An airspeed probe sticks forward out of the top of a drone's left wing near the leading edge, and this part fixes it there and closes the opening in the skin. With the opening's front end and the chord plane as datum, the probe is a 4 mm tube lying fore and aft 10 mm up, from 48 mm ahead to 14 mm behind; at 12 mm behind, two 2 mm nipples leave it, one straight aft and one 30° downward, each with a 3 mm hose. The opening is 7.4 x 28.4 mm, a slot of 7.2 x 34 mm centred under it goes through the foam core down to the chord plane, the skin rises from 8 mm at its front to 17 mm at its rear, probe and hoses are joined before they go in from above, the tip may be knocked with 5 N, and 60 are needed a year.

The top has to continue a curved wing surface, and the inside has to grip a round tube, so I print it in PA12 powder and paint it with the wing.

The body is 7 x 28 mm, which leaves 0.4 mm for glue in the opening, and its top is flush with the skin. It reaches down to the chord plane, with 0.2 mm for glue across the foam's slot. At the front the probe lies higher than the skin, so a barrel with 1 mm of wall stands proud round it.

The bore is 4.4 mm for a glued 4 mm tube. It's closed all round for the first 8 mm. Behind that it's open downward, because the slanting nipple and its hose need the room.

A 5 N knock at the tip, 48 mm ahead, gives 0.24 N m. If it comes from below, only the closed 8 mm of bore hold the tube, with 30 N at their rear end and 35 N at the front, a light load for glue and nylon.

CAD program (CadQuery, mm):

```python
"""Pitot sleeve. Holds the probe, and closes its opening flush with the skin. No air passes it: the hoses sit on the probe's nipples.

Drawn where it sits in the aircraft: x runs from the middle to the left wing tip, y aft, z up from the chord plane. The sleeve's front end is at y = 120, the probe's axis at x = 276."""

import math
import cadquery as cq

ROOT_X, TIP_X = 63.5, 797
NOSE_ROOT, NOSE_TIP = -2, 391  # leading edge
REAR_ROOT, REAR_TIP = 355, 560  # rear edge of the fixed wing
SECTION_AT = (0, 0.6, 1.5, 3, 6, 12, 20, 31, 42, 55, 70, 85, 100)  # per cent of the fixed chord
SECTION = (0, 1.15, 1.85, 2.7, 4, 5.7, 7, 7.75, 7.7, 6.9, 5.3, 3.4, 1.5)
SKIN = 0.25
WALL = 1.2
GLUE_PLAY = 0.4
PITOT_X, PITOT_Z, PITOT_D, PITOT_Y = 276, 10, 4, (72, 134)
PITOT_SLEEVE_W = 7
PITOT_SLEEVE_Y = (120, 148)
PITOT_GRIP = 8


def lead_y(x):
    return NOSE_ROOT + (NOSE_TIP - NOSE_ROOT) * (x - ROOT_X) / (TIP_X - ROOT_X)


def rear_y(x):
    return REAR_ROOT + (REAR_TIP - REAR_ROOT) * (x - ROOT_X) / (TIP_X - ROOT_X)


def chord(x):
    return rear_y(x) - lead_y(x)


def profile(x, out):
    """The upper line of the wing's section at x, from nose to rear edge, moved outward by out."""
    slope = (SECTION[-1] - SECTION[-2]) / (SECTION_AT[-1] - SECTION_AT[-2])
    unit, steps = chord(x) / 100, [math.sqrt(a / 100) for a in SECTION_AT]
    points = [cq.Vector(x, lead_y(x) + a * unit, h * unit) for a, h in zip(SECTION_AT, SECTION)]
    ends = [cq.Vector(0, 0, SECTION[1] * unit / steps[1]), cq.Vector(0, 1, slope) * (2 * chord(x) * steps[-1])]
    line = cq.Edge.makeSpline(points, tangents=ends, parameters=steps, scale=False)
    ways = [line.tangentAt(s, mode="parameter") for s in steps]
    points = [p + cq.Vector(0, -w.z, w.y) * out for p, w in zip(points, ways)]
    return cq.Edge.makeSpline(points, tangents=ends, parameters=steps, scale=False)


def closed(line, z):
    """A wire from one line and two corners below its ends, at a height of z."""
    start, end = line.startPoint(), line.endPoint()
    corners = [end, cq.Vector(end.x, end.y, z), cq.Vector(start.x, start.y, z), start]
    return cq.Wire.assembleEdges([line, *cq.Wire.makePolygon(corners).Edges()])


def wing_solid(x0, x1, out):
    """The wing's upper part, from just below the chord plane to the upper line."""
    return cq.Workplane(obj=cq.Solid.makeLoft([closed(profile(x, out), -1) for x in (x0, x1)], True))


(front, rear), bore = PITOT_SLEEVE_Y, PITOT_D + GLUE_PLAY
axis = cq.Workplane("XZ", origin=(PITOT_X, front, PITOT_Z))

sleeve = (
    cq.Workplane("XY", origin=(PITOT_X, (front + rear) / 2, 0))
    .rect(PITOT_SLEEVE_W, rear - front)
    .extrude(30)
    .edges("|Z")
    .fillet(1.4)
    .intersect(wing_solid(PITOT_X - PITOT_SLEEVE_W, PITOT_X + PITOT_SLEEVE_W, SKIN))
    .union(axis.circle(PITOT_D / 2 + WALL).extrude(-(PITOT_Y[1] + 4 - front)))
    .cut(axis.circle(bore / 2).extrude(-(rear - front)))
    .cut(
        cq.Workplane("XY", origin=(PITOT_X, front + PITOT_GRIP, 0))
        .box(bore, rear - front - PITOT_GRIP, PITOT_Z, centered=(True, False, False))
    )
)

result = sleeve
```
